A microphone sits in a soft boot under the roof of a talking cube. Something must hold the boot up, so that its lip stays folded against the roof.

In mm, from the microphone's axis, with y to the rear and z = 0 at the boot's underside:
- The boot is 18 x 28. Two soft pegs of 2 mm, with barbs 1 mm below its underside, hang at (±4.5, 12).
- Two ribs of the roof end at z 0, with M2.5 threads at (±14.5, 12).
- A five-pin plug, about 7 x 3, comes up into the boot at (0, 7).
- Speaker housings block a screwdriver from below wherever y is under 6.5 and x is beyond ±13.
- The boot must be supported evenly and sit level.
- Indoor use; 3,000 a year.

Boot and ribs end in the same plane, so a flat plate is enough and nothing needs bending. I laser cut it from 1 mm aluminium 5052, which matches the pegs' barbs and needs no tool.

The outline is a T. A tongue 18 mm wide supports the boot over nearly its whole length, stopping 1 mm short of its front end. A bar 37 x 8 mm crosses at y = 12 and reaches both threads. That puts the screws behind the speaker housings, where a driver gets to them from below.

The screw holes are 2.9 mm, which leaves a little play for M2.5. Two 2 mm holes take the pegs: the barbs are pulled through and hold the boot before the tray goes in. A 9 x 5 mm window lets the plug through. Corners are rounded by 2 mm, so they don't catch the leads.

CAD program (build123d, mm):

```python
"""Microphone tray. The microphone's axis lies at the origin. The tray's underside is at z = 0 here; boot and ribs meet its top face, at z = 1."""

from build123d import *

EDGE = 114.3
FRONT = -EDGE / 2
MIC_Y = FRONT + 28
MIC_BOARD = (12, 22, 0.8)
MIC_SOCKET_AT = 7
BOOT_WALL = 3
BOOT_W, BOOT_L = MIC_BOARD[0] + 2 * BOOT_WALL, MIC_BOARD[1] + 2 * BOOT_WALL
TRAY_T, TRAY_BAR, TRAY_AT, TRAY_HOLE, TRAY_WINDOW = 1, 8, 12, 2.9, (9, 5)  # the microphone's tray; its bar lies behind the speaker cups
TRAY_RIB_X = 14.5
TRAY_SCREWS = [(side * TRAY_RIB_X, MIC_Y + TRAY_AT) for side in (-1, 1)]
PEG_D = 2
PEGS = [(side * 4.5, TRAY_AT) for side in (-1, 1)]

with BuildPart() as tray:
    with BuildSketch() as outline:
        with Locations((0, TRAY_AT)):
            Rectangle(2 * TRAY_RIB_X + TRAY_BAR, TRAY_BAR)
            Rectangle(BOOT_W, TRAY_AT + BOOT_L / 2 - 1, align=(Align.CENTER, Align.MAX))
        fillet(outline.vertices(), 2)
        with Locations((0, MIC_SOCKET_AT)):
            RectangleRounded(*TRAY_WINDOW, 1, mode=Mode.SUBTRACT)
    extrude(amount=TRAY_T)
    with Locations([(x, TRAY_AT) for x, _ in TRAY_SCREWS]):
        Hole(TRAY_HOLE / 2)
    with Locations(PEGS):
        Hole(PEG_D / 2)

result = tray.part
```
